A robot column turns on a slewing ring above a hollow drum. A stop lug inside the drum must turn with the column, and this part carries it. The datum is the lower face of the ring's inner race.

- Inner race: bore 180 mm, 77 mm thick, twelve 13.5 mm holes on a 216 mm circle.
- M12 x 120 screws pass up through this part and the race into threads 23 mm deep in the column's flange.
- The lug's upper face lies 71 mm below the datum. It is held from below by seven M12 screws on the same circle, 30 degrees apart and midway between the ring's screws, each reaching 20 mm into this part.
- The part passes the drum's 250 mm opening with at least 2 mm all round.
- Cables need a clear way of 170 mm.
- Stop torque is 10 kN m either way.
- Dry and enclosed; 30 a year.

All the interfaces share one axis, so I turn a thick ring from hollow S355 bar. It is 244 mm outside, which leaves 3 mm to the drum's opening, and 170 mm inside for the cables.

A spigot 4 mm long centres it in the race's 180 mm bore with 0.02 mm of play a side. The body is 71 mm long, down to the lug.

The ring's screws can't span that length. Their heads sink into 20 mm counterbores, 49 mm deep, onto a floor of 22 mm. Then 120 - 22 - 77 = 21 mm of thread enters the flange. At about 70 kN each and a friction of 0.15, twelve screws hold 12 x 70 x 0.15 x 0.108 = 13.6 kN m, above the 10 required.

The lug's seven threads lie between the counterbores, with 10 mm of steel between them. They are M16, where the brief has M12, and are drilled 32 mm deep for 25 mm of screw.

I depart from the brief here because seven M12 screws hold only 7 x 70 x 0.15 x 0.108 = 7.9 kN m by friction, 2.1 short of the stop torque, and the lug would slip until it bears on their threads. At about 130 kN each, seven M16 hold 7 x 130 x 0.15 x 0.108 = 14.7 kN m. I ask the lug's designer for 17.5 mm holes to suit, and for M16 x 45 screws of class 12.9: 20 mm of lug and 25 mm of thread.

CAD program (OpenSCAD, mm):

```openscad
// Slew stop hub. Hangs under the slewing ring's inner ring, z = 0, on its screws, and carries the lug down into the drum.

$fn = 96;
eps = 0.01;

PITCH = [[3, 0.5], [4, 0.7], [5, 0.8], [6, 1], [8, 1.25], [10, 1.5], [12, 1.75], [16, 2], [20, 2.5], [24, 3]];  // ISO metric coarse
CLEAR = [[3, 3.4], [4, 4.5], [5, 5.5], [6, 6.6], [8, 9], [10, 11], [12, 13.5], [20, 22]];  // ISO 273 medium
COUNTERBORE = [[3, 6], [4, 8], [5, 10], [6, 11], [8, 15], [10, 18], [12, 20], [20, 33]];
LEAD_IN = 0.5;
SPIGOT = 4;  // length of the spigot
SPIGOT_PLAY = 0.02;  // its play a side in the race's bore
PLATE_Z = 350;
PLATE_T = 30;
PLATE_TOP = PLATE_Z + PLATE_T;
DRUM_BASE_T = 30;
DRUM_H = 84;
DRUM_TOP_T = 30;
FACED = 2;
DRUM_Z = PLATE_TOP + DRUM_BASE_T;
RING_Z = DRUM_Z + DRUM_H + DRUM_TOP_T - FACED;
RING_H = 80;
RING_INNER_H = 77;
RING_BORE = 180;
RING_IN_PCD = 216;
RING_IN_SCREWS = 12;
STOP_LUG_Z = 24;
STOP_LUG_T = 20;
STOP_HUB_D = 244;
STOP_HUB_FLOOR = 22;
SLEW_LUG_SCREWS = 7;
STOP_HUB_L = RING_Z + RING_H - RING_INNER_H - DRUM_Z - STOP_LUG_Z - STOP_LUG_T;
FLANGE_BORE = 170;

// A hole that goes up from a face at z = 0.
module bore(d, depth) {
    translate([0, 0, -eps])
        cylinder(d = d, h = depth + eps);
}

// Blind tapped hole for a screw that goes in by grip.
module tap(size, grip) {
    bore(size, grip + ceil(3.5 * lookup(size, PITCH)));
}

module counterbore(size, depth, sink) {
    bore(lookup(size, CLEAR), depth);
    bore(lookup(size, COUNTERBORE), sink);
}

SLEW_LUG_ANGLES = [for (k = [0 : SLEW_LUG_SCREWS - 1]) (k - (SLEW_LUG_SCREWS - 1) / 2) * 360 / RING_IN_SCREWS];
HUB_SPIGOT_R = RING_BORE / 2 - SPIGOT_PLAY;
STOP_HUB = [
    [FLANGE_BORE / 2, SPIGOT],
    [HUB_SPIGOT_R - LEAD_IN, SPIGOT],
    [HUB_SPIGOT_R, SPIGOT - LEAD_IN],
    [HUB_SPIGOT_R, 0],
    [STOP_HUB_D / 2, 0],
    [STOP_HUB_D / 2, -STOP_HUB_L],
    [FLANGE_BORE / 2, -STOP_HUB_L]
];

difference() {
    rotate_extrude($fn = 360)
        polygon(STOP_HUB);

    // A bolt circle.
    for (k = [0 : RING_IN_SCREWS - 1])
        rotate(15 + 360 * k / RING_IN_SCREWS)
            translate([RING_IN_PCD / 2, 0, -STOP_HUB_L])
                counterbore(12, STOP_HUB_L + eps, STOP_HUB_L - STOP_HUB_FLOOR);

    for (a = SLEW_LUG_ANGLES)
        rotate(a)
            translate([RING_IN_PCD / 2, 0, -STOP_HUB_L])
                tap(16, 25);  // M16, as seven M12 would let the lug slip at the stop torque
}
```
